A survey boat is driven by two air propellers at its stern. Each needs a guard, so that a quay wall or a branch can't push into the blades from the side.

- Propeller: 254 mm across, turning on the guard's axis at 9,000 rpm.
- Three stainless rods, 6 mm thick and threaded M6, arrive parallel to the axis on a 145 radius, 120 degrees apart. Nuts clamp the guard along the rods, over 18 mm.
- The neighbouring propeller's axis is 320 away, with a guard of its own.
- Push: 100 N inward, anywhere on the rim. It must not reach the blades.
- Sun and spray.
- 50 a year.

Stiffness matters more than strength here: the ring may bend, but not as far as the blade tips. It runs on the rods' 145 mm radius, 8 mm thick and 18 wide, which leaves 141 − 127 = 14 mm to the tips.

Between two eyes the chord is 251 mm. Taken as a straight beam with fixed ends, in PA12 of 1,700 MPa, 100 N bends it by about 6 mm. At 5 mm thick it would be 26 mm, into the blades. The rods give a little too, so a push test has to confirm it.

Each eye is 14 mm across with a 6.6 mm hole and stays 11 mm from the tips. The ring is 298 mm across, so two neighbours stand 22 mm apart.

Sintered nylon needs no tool at this number. The ring is printed lying flat, so the layers run round it and bending doesn't pull them apart.

CAD program (CadQuery, mm):

```python
"""Guard."""

import cadquery as cq

CLEAR = {3: 3.4, 4: 4.5, 5: 5.5, 6: 6.6}  # clearance holes, ISO 273 medium
LEAD_IN = 0.6
GUARD_R = 145
GUARD_T = 8
GUARD_W = 18
GUARD_EYE = 14
STAY_ANGLES = (45, 165, 285)  # of the rods on the boat, from upright; only their number counts here
STAY_D = 6
EDGE = 0.8  # broken edges of the bosses

ring = (
    cq.Workplane("XZ")
    .moveTo(GUARD_R, GUARD_W / 2)
    .rect(GUARD_T, GUARD_W)
    .revolve(360, (0, 0, 0), (0, 1, 0))
    .edges("%CIRCLE")
    .fillet(3)
)

bosses = (
    cq.Workplane("XY")
    .polarArray(GUARD_R, 0, 360, len(STAY_ANGLES))
    .circle(GUARD_EYE / 2)
    .extrude(GUARD_W)
    .faces("<Z or >Z")
    .edges()
    .chamfer(EDGE)
)

# bores with a lead-in at both mouths
guard = (
    ring.union(bosses)
    .faces(">Z")
    .workplane(origin=(0, 0, 0))
    .polarArray(GUARD_R, 0, 360, len(STAY_ANGLES))
    .hole(CLEAR[STAY_D])
    .edges("%CIRCLE")
    .filter(lambda e: abs(e.radius() - CLEAR[STAY_D] / 2) < 1e-4)
    .chamfer(LEAD_IN)
)

result = guard
```
